Design the 13 inch propeller that turns anticlockwise, seen from above, on a camera quadcopter. It must lift 40 N at 8,500 rpm on a motor that gives 1.5 N m at peak, and bear 50 N in a gust. It sits on a flat, grooved seat 18 mm across, centred by a 5.98 mm shaft. That shaft's M6 thread runs from 12 to 24 mm above the seat, and a lock nut 9.1 mm high, with a 14.2 mm flange, clamps the hub. Crews replace propellers often after rough landings on grass and gravel. First-fit need is 1,000 a year.

Three blades of 10 inch pitch should give 41 N at 8,500 rpm for about 1.15 N m, taking a thrust coefficient of 0.14; a thrust stand must confirm it. Twisted blades needed by the thousand justify a mould, and glass-filled nylon is stiff yet tough.

The chord grows to 30 mm at 50 mm radius and tapers to 6.5 mm at the tip. At the hub's edge a blade is about 17.5 mm wide and 4.5 mm thick. A third of 50 N, acting 108 mm further out, bends it to about 50 MPa, and the blade's own pull at full speed adds about 8 MPa. Together that is roughly half of what the moist material bears. The blade edges are 0.8 mm thick so that they fill.

The hub is 13 mm high, so the nut starts 1 mm above the beginning of the thread and has room to pull down. Six cores from below leave walls of about 1.8 to 3 mm, which limits sink and warping. The bore is moulded at 5 mm, because a solid middle would be 10 mm thick between the cores and would sink; it is drilled out to 6 mm in a jig after moulding, to run true.

Beneath each blade the lower mould half shapes the hub's side. If it widened by 0.5° toward the seat there, as it does above the blades, it would catch by almost 0.1 mm; so there it narrows by 0.5° toward the seat instead. Between the blades the mould's parting line runs down to the seat, and the hub steps in below it by up to 0.23 mm.

The quadcopter's clockwise propellers fit the same shaft and would push down on this motor, flipping the aircraft at take-off. So the hub's top bears the raised letters CCW, 2.5 mm tall, set round it outside the nut's flange. The clockwise propeller's designer is asked for the letters CW, of the same size and in the same place.

The part in FreeCAD (millimetres):

```python
"""Propeller CCW."""

import math
import FreeCAD as App
import Part
from FreeCAD import Vector

PROP_HUB_D, PROP_HUB_H, PROP_BORE, PROP_DRAFT, BLADES = 21.5, 13, 6, 0.5, 3
PROP_CORES, PROP_CORE_D, PROP_CORE_R, PROP_CORE_H = 6, 3.6, 6.9, 10.5
PROP_PARTING = [(-9.7, 0), (8.2, 0), (6.7, 10.7)]  # across a blade, and height: in here the lower mould half shapes the hub's side
MARK_R, MARK_PITCH, MARK_H = 8.9, 22, 0.4  # the letters CCW stand round the hub's top, outside the nut's flange
MARK_W = [(1.25, 1.6), (-1.25, 1), (-1.25, 0.5), (0.25, 0), (-1.25, -0.5), (-1.25, -1), (1.25, -1.6), (1.25, -1.05),
          (-0.2, -0.72), (1.25, -0.25), (1.25, 0.25), (-0.2, 0.72), (1.25, 1.05)]  # its top points outward, along x
BLADE_LAND, BLADE_CAMBER = 0.8, 0.035
BLADE = [  # radius, chord, pitch angle, thickness, middle across, middle height
    (8, 15, 33, 4.6, 0, 6.3), (14, 20.5, 32, 4.3, 0, 6.5), (22, 25.5, 33, 3.9, 0, 6.8), (35, 29, 35, 3.4, 0.6, 7),
    (50, 30, 34, 3.1, 0.6, 6.8), (70, 27.3, 29, 2.8, 0.6, 6.4), (100, 21.4, 22, 2.2, 0.4, 6.2), (130, 16, 17.5, 1.7, 0, 6.1),
    (150, 12.4, 15.5, 1.4, -0.5, 6.1), (158, 11, 15, 1.3, -0.8, 6.1), (162, 9.6, 15, 1.2, -1.1, 6), (165, 6.5, 15, 1.1, -2, 5.8)]
ORIGIN, Z = Vector(0, 0, 0), Vector(0, 0, 1)


def blade_point(row, s, face=0):
    """A point of a blade section: s runs from the leading edge (0) to the trailing edge (1); face is 1 on top, -1 underneath."""
    r, chord, pitch, thickness, y, z = row
    a, inside = math.radians(pitch), min(max(s, 0), 1)
    swell = 2.6 * math.sqrt(inside) * (1 - inside)
    half = (BLADE_LAND + (thickness / math.cos(a) - BLADE_LAND) * swell) / 2
    return Vector(r, y + (0.5 - s) * chord * math.cos(a),
                  z + (0.5 - s) * chord * math.sin(a) + 4 * BLADE_CAMBER * chord * s * (1 - s) + face * half)


def spline(points, parameters):
    curve = Part.BSplineCurve()
    curve.interpolate(Points=points, Parameters=parameters)
    return curve.toShape()


def blade_section(row):
    steps = (0, 0.04, 0.13, 0.28, 0.5, 0.75, 1)
    top, under = ([blade_point(row, s, face) for s in steps] for face in (1, -1))
    along = [math.sqrt(s) for s in steps]
    return Part.Wire([spline(top, along), Part.LineSegment(top[-1], under[-1]).toShape(),
                      spline(under, along), Part.LineSegment(under[0], top[0]).toShape()])


def prism(points, direction):
    return Part.Face(Part.makePolygon(points + points[:1])).extrude(direction)


def polar(shape, count, start=0):
    """Copies of a shape, evenly spaced round the z axis."""
    return [shape.rotated(ORIGIN, Z, start + i * 360 / count) for i in range(count)]


def propeller_blank():
    """Hub and blades of the anticlockwise hand, before the bore."""
    blade = Part.makeLoft([blade_section(row) for row in BLADE], True, False, False, 8)

    # what the hub's side loses beneath a blade, so that it narrows toward the seat
    slant = PROP_HUB_H * math.tan(math.radians(PROP_DRAFT))
    core = Part.makeCone(PROP_HUB_D / 2 - 2 * slant, PROP_HUB_D / 2 - slant, PROP_HUB_H)
    core = core.rotated(ORIGIN, Z, 180)  # keeps the cone's seam out of the relief
    relief = prism([Vector(0, y, z) for y, z in PROP_PARTING], Vector(PROP_HUB_D, 0, 0)).cut(core)

    propeller = Part.makeCone(PROP_HUB_D / 2, PROP_HUB_D / 2 - slant, PROP_HUB_H)
    propeller = propeller.cut(polar(relief, BLADES))
    propeller = propeller.multiFuse(polar(blade, BLADES))

    hole = Part.makeCone(PROP_CORE_D / 2, PROP_CORE_D / 2 - 0.2, PROP_CORE_H, Vector(PROP_CORE_R, 0, 0))
    propeller = propeller.cut(polar(hole, PROP_CORES, 180 / PROP_CORES))

    up = Vector(0, 0, MARK_H)
    ring = Part.makeCylinder(2.5 / 2, MARK_H).cut(Part.makeCylinder(1.5 / 2, MARK_H))
    ring = ring.rotated(ORIGIN, Z, -90)  # puts the seams in the letter's gap
    letter_c = ring.cut(prism([Vector(0, 0, 0), Vector(-0.9, -1.5, 0), Vector(0.9, -1.5, 0)], up))
    letter_w = prism([Vector(x, y, 0) for x, y in MARK_W], up)
    marks = [letter.translated(Vector(MARK_R, 0, PROP_HUB_H)).rotated(ORIGIN, Z, angle)
             for letter, angle in ((letter_c, MARK_PITCH), (letter_c, 0), (letter_w, -MARK_PITCH))]
    return propeller.multiFuse(marks).removeSplitter()


blank = propeller_blank()
result = blank.cut(Part.makeCylinder(PROP_BORE / 2, PROP_HUB_H))
Part.show(result)
```
